A coil winder's turn counter is driven from the crank shaft, and this gear passes the motion on. It turns with a larger moulded gear beside it, whose inner face is the datum. That gear has a 2.5 mm web with three 4.1 mm holes on a 16 mm radius; the web lies from 3.75 to 6.25 mm behind the datum.

In front of the datum, the counter's 60-tooth nylon gear, module 1, 20°, covers 1.3 to 5.8 mm at 54.2 mm centres. It must make 0.8 turn per turn of the crank. The frame's machined face stands at 6.3 mm. The shaft through the middle is 9.95 mm.

The load is only the counter's drag. Teeth run dry, up to 100 r/min. 5,000 a year; the mould opens in two halves.

Sixty teeth at 0.8 turn call for 48 here. The gear is 6 mm wide, which covers the nylon gear's whole face and leaves 0.3 mm to the frame.

With so little load, acetal is ample and runs dry against nylon. Three pegs are moulded in one piece with the gear, so it needs no fasteners. They are 6.25 mm long and reach right through the neighbour's web. They taper from 4.08 mm at the root to 3.94 mm at the tip, which frees them from the mould and lets them enter the 4.1 mm holes easily.

A ring pocket on the frame side, 3.5 mm deep, leaves a 2.5 mm web between hub and rim, so that the walls cool evenly. The bore is 10.05 mm and opens slightly toward the pegs. Everything draws along the axis.

CAD program (build123d, mm):

```python
"""Takeoff gear."""

from math import acos, cos, degrees, radians, sin, tan
from build123d import *

def polar(r, angle, at=(0, 0)):
    return at[0] + r * cos(radians(angle)), at[1] + r * sin(radians(angle))


MODULE = 1
PRESSURE_ANGLE = 20
MOULD_LASH = 0.1
TAKEOFF_Z = 48
GEAR_W = 10
GEAR_WALL, GEAR_BORE, GEAR_HUB, TAKEOFF_W = 2.5, 10.05, 14.5, 6
PEG_D = 4
PEG_R = 16
PEGS = 3
DOWN = (Align.CENTER, Align.CENTER, Align.MAX)


def outline(*corners):
    """A polygon; a corner (x, y, r) is rounded."""
    with BuildSketch() as sketch:
        Polygon(*[c[:2] for c in corners], align=None)
        for x, y, r in (c for c in corners if len(c) == 3):
            fillet(sketch.vertices().sort_by_distance((x, y, 0))[0], r)
    return sketch.sketch


def turned(*corners):
    """An outline of (radius, z) revolved about z."""
    with BuildPart() as part:
        with BuildSketch(Plane.XZ):
            add(outline(*corners))
        revolve(axis=Axis.Z)
    return part.part


def prism(shape, plane, start, end):
    """A sketch extruded between two distances from a plane."""
    with BuildPart() as part:
        with BuildSketch(plane.offset(start)):
            add(shape)
        extrude(amount=end - start)
    return part.part


def teeth(z, lash, module=MODULE, tip=None, point=None, only=None):
    """An involute gear's outline with tooth 0 on +x. Teeth that drop into mesh end in a point."""
    pitch = module * z / 2
    base, root, tip = pitch * cos(radians(PRESSURE_ANGLE)), pitch - 1.25 * module, tip or pitch + module
    roll = lambda r: degrees(tan(acos(base / r)) - acos(base / r))
    flank = lambda r, side: polar(r, side * (90 / z - degrees(lash / 2 / pitch) + roll(pitch) - roll(max(r, base))))
    start = max(base, root - 0.1)
    with BuildSketch() as tooth:
        with BuildLine():
            for side in (-1, 1):
                ThreePointArc(*[flank(r, side) for r in (start, (start + tip) / 2, tip)])
            (Polyline if point else ThreePointArc)(flank(tip, -1), (point or tip, 0), flank(tip, 1))
            Polyline(flank(start, 1), flank(root - 0.5, 1), flank(root - 0.5, -1), flank(start, -1))
        make_face()
    with BuildSketch() as gear:
        Circle(root)
        with Locations(*[Rot(0, 0, 360 * k / z) for k in only or range(z)]):
            add(tooth.sketch)
    return gear.sketch


def recess(r0, r1, face, floor):
    """A drafted ring pocket in a moulding."""
    lean = 0.03 * abs(floor - face)
    return turned((r0, face), (r1, face), (r1 - lean, floor, 0.6), (r0 + lean, floor, 0.6))


def core_pins(d, start, parting, end):
    """A moulded bore, drafted both ways from the parting."""
    return turned((0, start), *[(d / 2 + 0.01 * abs(z - parting), z) for z in sorted({start, parting, end})], (0, end))


with BuildPart() as gear:
    add(prism(teeth(TAKEOFF_Z, MOULD_LASH), Plane.XY, 0, TAKEOFF_W))
    add(recess(GEAR_HUB / 2, MODULE * TAKEOFF_Z / 2 - 4, TAKEOFF_W, GEAR_WALL), mode=Mode.SUBTRACT)
    add(core_pins(GEAR_BORE, 0, TAKEOFF_W, TAKEOFF_W), mode=Mode.SUBTRACT)
    with PolarLocations(PEG_R, PEGS):
        Cone(PEG_D / 2 - 0.03, PEG_D / 2 + 0.04, (GEAR_W + GEAR_WALL) / 2, align=DOWN)

result = gear.part
```
